Through the middle of a robot's swivel joint runs a cable harness in a plastic liner 63 mm across, which turns with the robot by 180° either way; this part stands still around it and keeps the joint's grease out. Taking the joint between base and reducer as datum, the reducer above has a bore of 72 mm over the first 35 mm, and the base below has a recess 82 mm across and 6.5 mm deep around a 70 mm hole. A lip seal for a 70 mm shaft, carried by the turning frame, runs 228 to 239 mm above the datum at up to 105°/s, a gear with a 78 mm bore spins around the part below it, and the top must end by 250 mm. The yearly need is 600.

Seal and liner leave 7 mm between them on the diameter. I take a 65 mm bore, which gives the liner 1 mm all round, and keep a 2.5 mm wall at the seal.

The part is turned from S355 tube. Press seat and seal track are cut in one chucking, so the lip runs true to the reducer. The lip moves at only 1.83 rad/s x 35 mm = 64 mm/s, so I leave the track unhardened.

The lowest 36 mm are 72.02 mm across, a light press fit in the reducer. Above that the tube drops to 70 mm, which clears the spinning gear by 4 mm. An 80 mm flange, 6 mm thick, lies in the base's recess. Shut in between base and reducer, it cannot creep out even if the press fit loosens. The top ends at 247 mm, past the seal, with a 1 mm chamfer to lead the lip on.

The model, in CadQuery:

```python
"""Cable tube. Its flange is shut in between the base and the reducer."""

import cadquery as cq

PRESS = 0.02
CABLE_TUBE_D, CABLE_TUBE_SEAT, CABLE_TUBE_BORE, CABLE_TUBE_L = 70, 72, 65, 247
FLANGE_D, FLANGE_T = 80, 6
SEAT_L = 36
EDGE = 1
SEAT_EDGE = 0.4 * (CABLE_TUBE_SEAT + PRESS - CABLE_TUBE_D) / 2  # the step is too low for a full chamfer

flange = (
    cq.Workplane("XY", origin=(0, 0, -FLANGE_T))
    .circle(FLANGE_D / 2)
    .extrude(FLANGE_T)
    .edges("%CIRCLE")
    .chamfer(EDGE)
)

seat = (
    cq.Workplane("XY")
    .circle((CABLE_TUBE_SEAT + PRESS) / 2)
    .extrude(SEAT_L)
    .faces(">Z")
    .edges()
    .chamfer(SEAT_EDGE)
)

tube = (
    cq.Workplane("XY")
    .circle(CABLE_TUBE_D / 2)
    .extrude(CABLE_TUBE_L)
    .faces(">Z")
    .edges()
    .chamfer(EDGE)
)

bore = (
    cq.Workplane("XY", origin=(0, 0, -FLANGE_T - 1))
    .circle(CABLE_TUBE_BORE / 2)
    .extrude(CABLE_TUBE_L + FLANGE_T + 2)
)

result = (
    flange.union(seat)
    .union(tube)
    .cut(bore)
    .edges("%CIRCLE")
    .edges(cq.selectors.RadiusNthSelector(0))  # both mouths of the bore
    .chamfer(EDGE)
)
```
